A 6 mm drive shaft in a pool cleaner lies in open-topped notches, and one of these at each end has to keep it there and stop it endwise. Measured from the shaft's axis, the pocket for it is 14 by 14 mm in plan, with its floor 9 mm below. Two ribs of the cover come down to 6.7 mm above, 6 mm apart. The shaft reaches 10 mm into the pocket from the inner side. A cam pushes the shaft upward with up to 20 N, and the whole drive is shaken about 500 times a minute. The pocket floods with chlorinated water. The block must go on and drop in by hand, without tools; 60,000 a year.

Rubber can grip the shaft, fill the pocket and damp the shaking in one piece, so the shaft needs no collar or clip. I choose EPDM, which stands chlorinated water, and press it in a mould that opens along the hole.

The block is 14.5 mm wide for the 14 mm pocket and stays put during assembly. It is 16 mm tall, 9 below the axis and 7 above, so the cover's ribs squeeze it by 0.3 mm and take the cam's upward push.

The hole is 5.5 mm for the 6 mm shaft, with a flared mouth to start it. At 10 mm deep it steps down to 2.4 mm. That shoulder stops the shaft, and the small hole runs on through the block, so trapped air can leave as the shaft goes in. The edges are rounded by 1.2 mm to help the block into its pocket.

The part in CadQuery (millimetres):

```python
"""Shaft block. Rubber; its stepped hole opens at z = 0 and stops the shaft endwise. z is the shaft's axis, and x points down."""

import cadquery as cq

SHAFT_D = 6
BLOCK_W = 14
BLOCK_BELOW = 9
BLOCK_ABOVE = 7
BLOCK_HOLE = 10
BLOCK_GRIP = 0.5

hole = (
    cq.Workplane("XZ")
    .polyline([
        (0, -1),
        (SHAFT_D / 2 + 1.4, -1),
        ((SHAFT_D - BLOCK_GRIP) / 2, 0.6),
        ((SHAFT_D - BLOCK_GRIP) / 2, BLOCK_HOLE),
        (1.2, BLOCK_HOLE),
        (1.2, BLOCK_W + 1),
        (0, BLOCK_W + 1),
    ])
    .close()
    .revolve(360, (0, 0, 0), (0, 1, 0))
)

block = (
    cq.Workplane("XY")
    .box(BLOCK_BELOW + BLOCK_ABOVE, BLOCK_W + BLOCK_GRIP, BLOCK_W)
    .translate(((BLOCK_BELOW - BLOCK_ABOVE) / 2, 0, BLOCK_W / 2))
    .edges()
    .fillet(1.2)
    .cut(hole)
)

result = block
```
